- Feeds one face of four ceramic heating plates in parallel. A second electrode serves the other face, and both should be the same piece.
- Plates: 15 x 24 mm each, in a row at 26 mm pitch, centred on the datum. They run at up to 220 °C.
- Pressed onto the plates with about 0.5 MPa; thin insulating film lies on its outer face and must not be cut.
- A 0.5 mm² lead is welded on below the row, 3 mm to one side of the centre line. The other electrode's lead is welded 3 mm to the other side. A 2 mm insulating tongue stands between them.
- Carries 1.4 A, and about 9 A for a few seconds at switching on.
- 40,000 a year.

Copper strip, 0.5 mm thick, is blanked and then nickel plated, since bare copper would oxidise at 220 °C. The blank is 15 mm wide and 102 mm long (3 x 26 + 24), so it covers all four plates and the gaps between them.

The weld tab is 2.5 x 6 mm, centred 3 mm off the middle. Turned over, the same piece puts its tab on the other side, so one tool makes both. The tab's inner edge lies 1.75 mm from the centre line and clears the tongue by 0.75 mm. Its section is 2.5 x 0.5 = 1.25 mm², so 1.4 A makes 1.1 A/mm².

Corners are rounded to 0.5 mm, and the burr faces the plates, to spare the film.

The model, in FreeCAD:

```python
"""Electrode."""

import FreeCAD as App
import Part
from FreeCAD import Vector

PTC_W = 15
PTC_L = 24
PTC_PITCH = 26
PTC_COUNT = 4
ELECTRODE_T, ELECTRODE_L = 0.5, (PTC_COUNT - 1) * PTC_PITCH + PTC_L
TAB_X, TAB_W, TAB_L, STAMP_R = 3, 2.5, 6, 0.5


def electrode_outline():
    x, y, tab0, tab1 = PTC_W / 2, ELECTRODE_L / 2, TAB_X - TAB_W / 2, TAB_X + TAB_W / 2
    return [(-x, y), (-x, -y), (tab0, -y), (tab0, -y - TAB_L), (tab1, -y - TAB_L), (tab1, -y), (x, -y), (x, y)]


points = [Vector(x, y, 0) for x, y in electrode_outline()]
blank = Part.Face(Part.makePolygon(points + points[:1]))
electrode = blank.extrude(Vector(0, 0, ELECTRODE_T))

# the upright edges are the only ones centred at half thickness
corners = [e for e in electrode.Edges if abs(e.CenterOfMass.z - ELECTRODE_T / 2) < 1e-6]
electrode = electrode.makeFillet(STAMP_R, corners)

result = electrode
Part.show(result)
```
